Each end of an open toothed belt is held by a block that can be drawn toward the carriage to tension it. Design that block; quantity 2,000 a year. Zero is its face toward the carriage, on the axis of the 18 mm bore in which it travels.

- The belt, 12 mm wide, lies with its back 2.85 mm below the axis. A toothed jaw, 12.5 x 21 mm, presses it up from below with two M2 x 8 countersunk screws at ±3.5, 3.5 from zero; 5 mm of each screw enters your part.
- An M3 x 20 cap screw, 4 mm above the axis, pulls the block across a 2 mm gap and enters the carriage by 9 mm. Its key comes from the outer end.
- A 3 m6 x 16 pin on the axis is fixed in your part and slides 10 mm out toward the carriage.

The belt pulls up to 123 N. The outer end also strikes the end buffer with 1.1 kN.

The block is the carriage's bumper as well as a belt clamp, so it is solid 6061-T6, milled from 16 mm round bar and anodised. In the 18 mm bore that leaves 1 mm all round. It is 21 mm long, like the jaw, with a flat 2.85 mm below the axis for the belt's back.

The tension screw's head sits in a 6 mm counterbore from the outer end. This leaves a 9 mm lug, so a 20 mm screw crosses the 2 mm gap and still has 9 mm of thread in the carriage. At the buffer the section is about 117 mm², and 1.1 kN gives 9 MPa.

The pin hole is reamed to 2.98 mm and 6 mm deep, so the pin stays in this part and slides in the other. The M2 threads are 5.8 mm deep for 5 mm of screw.

The part in build123d (millimetres):

```python
"""Belt clamp. y runs outward from the face toward the carrier; the belt's back lies on the flat.

The outer end meets the buffer. A hard blow slides the clamp on its pin until it lies on the carrier's end; the belt then draws it back onto its screw."""

import math
from build123d import *

BORE_Z = 27
PULLEY_Z = 15.5
PITCH = {2: 0.4, 3: 0.5, 4: 0.7, 5: 0.8}
CLEAR = {2: 2.4, 3: 3.4, 4: 4.5, 5: 5.5}
POINT = 140  # drill point
LEAD = 0.3  # chamfer at the mouth of a tapped or reamed hole
REAM_STOCK = 0.2
PRESS = 0.02  # a hole that grips an m6 pin is reamed this much under
BELT_PITCH = 2
TEETH = 26
BELT_BACK = 0.376
FEED = TEETH * BELT_PITCH  # a turn
PITCH_R = FEED / (2 * math.pi)
BELT_H = PULLEY_Z + PITCH_R + BELT_BACK - BORE_Z  # the belt's back
TENSION_H = 4
GUIDE_D = 3
CLAMP_D, CLAMP_L, LUG_L, CLAMP_HEAD_D = 16, 21, 9, 6
CLAMP_GUIDE_HOLE = (6, 7.2)
JAW_SCREW_X = 3.5
JAW_SCREW_Y = 3.5
JAW_TAP = (5.8, 7)
SIDES = (1, -1)


def facing(point, normal):
    """A place on a face, with z pointing out of it."""
    return Plane(point, z_dir=normal).location


def turned(outline):
    """A solid of revolution about z from its (radius, height) outline."""
    with BuildPart() as body:
        with BuildSketch(Plane.XZ):
            Polygon(*outline, align=None)
        revolve(axis=Axis.Z)
    return body.part


def drilled(*steps, lead=0):
    """The room of a blind hole below z = 0: (diameter, depth) steps, a chamfer at the mouth and the drill's point."""
    radius = steps[0][0] / 2
    outline, top = [(0, 0), *([(radius + lead, 0)] if lead else [])], lead
    for d, depth in steps:
        outline += [(d / 2, -top), (d / 2, -depth)]
        top = depth
    return turned([*outline, (0, -top - steps[-1][0] / 2 / math.tan(math.radians(POINT / 2)))])


def tapped(d, depths):
    return drilled((d, depths[0]), (d - PITCH[d], depths[1]), lead=LEAD)


def reamed(d, depths):
    return drilled((d, depths[0]), (d - REAM_STOCK, depths[1]), lead=LEAD)


back = (0, -1, 0)
with BuildPart() as clamp:
    with BuildSketch(Plane.XZ):
        Circle(CLAMP_D / 2)
    extrude(amount=-CLAMP_L)
    chamfer(clamp.edges().sort_by(Axis.Y)[-1], LEAD)
    with Locations((0, 0, BELT_H)):
        Box(CLAMP_D, CLAMP_L, CLAMP_D, align=(Align.CENTER, Align.MIN, Align.MAX), mode=Mode.SUBTRACT)
    with Locations(facing((0, CLAMP_L, TENSION_H), (0, 1, 0))):
        CounterBoreHole(CLEAR[3] / 2, CLAMP_HEAD_D / 2, CLAMP_L - LUG_L, CLAMP_L)
    with Locations(facing((0, 0, 0), back)):
        add(reamed(GUIDE_D - PRESS, CLAMP_GUIDE_HOLE), mode=Mode.SUBTRACT)
    with Locations(*[facing((s * JAW_SCREW_X, JAW_SCREW_Y, BELT_H), (0, 0, -1)) for s in SIDES]):
        add(tapped(2, JAW_TAP), mode=Mode.SUBTRACT)

result = clamp.part
```
